Design the wheel that turns a rubber track at the front and rear of a small tracked mower; 4,000 are needed a year. Its axle lies 116 mm above the floor, and the track beneath it is 28 mm thick. The wheel rolls on a smooth band between two rows of lugs that stand 28 mm apart and 18 mm high. It turns on two sealed bearings, 20 x 47 x 14 mm, set side by side about the track's middle, and the beam's walls stand 51 mm to each side of that middle. The radial load peaks at 4.5 kN. Mud, stones and wet grass get everywhere, and the machine's mass is limited. There is no budget for permanent moulds.

Axle height less track thickness fixes the radius at 88 mm. The rim is 24 mm wide, which leaves 2 mm to the lugs on each side. A356 aluminium keeps the mass down, and sand casting gives rim, web and hub in one piece without a permanent mould. The hub's outside has about 2.4 degrees of draft.

The web is 7 mm thick with six 39 mm holes, leaving spokes about 17 mm wide and a way out for mud. The hub is 62 mm across at the web and tapers toward its ends, so 7 to 7.5 mm of metal surrounds the bearings. Only tread, hub face, bores and groove are turned. The seat is bored 0.02 mm under the bearings' 47 mm, because the outer rings turn with the wheel and must not creep. A shoulder with a 42 mm bore stops the bearings on one side and a circlip holds them on the other, so both go in from one end.

The model, in FreeCAD:

```python
"""Idler."""

import math
import FreeCAD as App
import Part
from FreeCAD import Vector

IDLER_R = 88
RIM_W = 24
DRAFT = 2
WEB_T = 7
BEARING_D = 47
BEARING_W = 14
HUB_SEAT_D = BEARING_D - 0.02
HUB_D, HUB_ENDS, HUB_BORE = 62, (-19, 20), 42
CLIP_GROOVE, CLIP_W = 49.5, 1.85  # DIN 472


def outline(*corners):
    """A face through (x, z) corners; a third number rounds that corner."""
    points, arcs, edges = [Vector(c[0], 0, c[1]) for c in corners], [], []
    for before, here, after, corner in zip(points[-1:] + points, points, points[1:] + points[:1], corners):
        if len(corner) < 3:
            arcs.append((here,))
            continue
        a, b, r = (before - here).normalize(), (after - here).normalize(), corner[2]
        half = a.getAngle(b) / 2
        middle = (a + b).normalize()
        arcs.append((here + a * (r / math.tan(half)), here + middle * (r / math.sin(half) - r), here + b * (r / math.tan(half))))
    for arc, following in zip(arcs, arcs[1:] + arcs[:1]):
        if len(arc) == 3:
            edges.append(Part.Arc(*arc).toShape())
        if (following[0] - arc[-1]).Length > 1e-6:
            edges.append(Part.LineSegment(arc[-1], following[0]).toShape())
    return Part.Face(Part.Wire(edges))


def turned(face):
    """The face revolved about the wheel's axis."""
    return face.revolve(Vector(0, 0, 0), Vector(0, 0, 1), 360)


def drafted(radius, z):
    """The radius of a cast outside face at z from the parting."""
    return radius - abs(z) * math.tan(math.radians(DRAFT))


def wheel_casting(radius):
    """Rim, pierced web and hub, with the tread's edges chamfered."""
    rim, web, inside = RIM_W / 2, WEB_T / 2, radius - 6
    low, high, hub = HUB_ENDS[0], HUB_ENDS[1], HUB_D / 2
    tread = [(radius - 1, -rim), (radius, 1 - rim), (radius, rim - 1), (radius - 1, rim)]
    window, circle = (inside - hub) / 2 - 6, (inside + hub) / 2
    wheel = turned(outline((0, low), (drafted(hub, low), low, 1.5), (hub, -web, 4), (inside - 0.5, -web, 3), (inside, -rim, 1), *tread,
                           (inside, rim, 1), (inside - 0.5, web, 3), (hub, web, 4), (drafted(hub, high), high), (0, high)))
    for i in range(6):
        angle = math.radians(30 + 60 * i)
        x, y = circle * math.cos(angle), circle * math.sin(angle)
        wheel = wheel.cut(Part.makeCone(window, window + 0.2, web, Vector(x, y, 0)))
        wheel = wheel.cut(Part.makeCone(window + 0.2, window, web, Vector(x, y, -web)))
    return wheel


wheel = wheel_casting(IDLER_R)

seat, groove, top = HUB_SEAT_D / 2, CLIP_GROOVE / 2, HUB_ENDS[1]
bore = turned(outline((0, HUB_ENDS[0]), (HUB_BORE / 2, HUB_ENDS[0]), (HUB_BORE / 2, -BEARING_W), (seat, -BEARING_W), (seat, BEARING_W), (groove, BEARING_W),
                      (groove, BEARING_W + CLIP_W), (seat, BEARING_W + CLIP_W), (seat, top - 1), (seat + 1, top), (0, top)))

result = wheel.cut(bore)
Part.show(result)
```
